A rotary tiller hangs behind a small crawler on two arms. This is the left one. It joins the tiller's main cross tube to a pivot on the crawler's frame and swings through 40 degrees. The lift cylinder acts on the other arm.

Origin: the pivot's axis, at the inner face of the frame plate. With the tiller raised, the 70 mm cross tube lies 276 mm behind the axis and 15 mm below it. The pivot is a fixed steel stub, 75 mm in diameter, that reaches 36 mm inward from the plate. An O-ring sits in it 2 to 6 mm from the plate and has to run inside the bearing. For the bearing we buy wrapped bushes, 75 × 80 mm, cut to length.

If the tiller's left end snags, the tracks pull up to 7.5 kN through this arm, horizontally. It works in wet soil; 500 are needed each year.

The load lies in the plane of the swing, so a flat plate is enough: S235, 15 mm thick, laser-cut and welded to the cross tube.

It runs 1 to 16 mm from the frame plate. The bush, cut to the same 15 mm, then covers the O-ring's groove. The groove takes 4 mm of the stub's length there, so the bush bears on 11 mm and its pressure is 7,500 / (75 × 11) = 9.1 MPa.

The outline is a straight-sided band round two circles, 48 mm in radius at the tube and 56 mm at the pivot. That leaves 13 mm of plate round the tube for the weld, and 16 mm round the bush.

The arm is bent most when it is fully lowered, 43 degrees below level. Then 7.5 × sin 43° = 5.1 kN acts across it, 241 mm from the edge of the tube. The plate is 98 mm wide there: 1.23 kN m / 24,000 mm³ = 51 MPa.

The 80 mm seat is bored after welding, so that the heat can't pull the pivots out of line.

The model, in CadQuery:

```python
"""Left arm. Joins the backbone, the tiller's main cross tube, to a pivot.

With the tiller raised, x points forward, y up and z inward. The pivot's axis is at x = 200, y = 440; z = 0 is the arm's outer face, 1 mm from the frame plate.
"""

import math
import cadquery as cq


def polar(centre, radius, angle):
    return centre[0] + radius * math.cos(math.radians(angle)), centre[1] + radius * math.sin(math.radians(angle))


def heading(a, b):
    return math.degrees(math.atan2(b[1] - a[1], b[0] - a[0]))


PIVOT = (200, 440)
ARM_T = 15
PIVOT_D = 75
BACKBONE, BACKBONE_D = (-76, 425), 70  # the cross tube's axis and diameter


def wrap(a, b):
    """The outline of a band round two circles (x, y, radius)."""
    way = heading(a, b)
    lean = math.degrees(math.acos((a[2] - b[2]) / math.dist(a[:2], b[:2])))
    return (
        cq.Workplane("XY")
        .moveTo(*polar(a, a[2], way - lean))
        .lineTo(*polar(b, b[2], way - lean))
        .threePointArc(polar(b, b[2], way), polar(b, b[2], way + lean))
        .lineTo(*polar(a, a[2], way + lean))
        .threePointArc(polar(a, a[2], way + 180), polar(a, a[2], way - lean))
        .close()
    )


arm = (
    wrap((*BACKBONE, 48), (*PIVOT, 56))
    .extrude(ARM_T)
    .faces(">Z")
    .workplane(origin=(0, 0, 0))
    .pushPoints([BACKBONE])
    .hole(BACKBONE_D + 0.4)
    .faces(">Z")
    .workplane(origin=(0, 0, 0))
    .pushPoints([PIVOT])
    .hole(PIVOT_D + 5)
)

result = arm
```
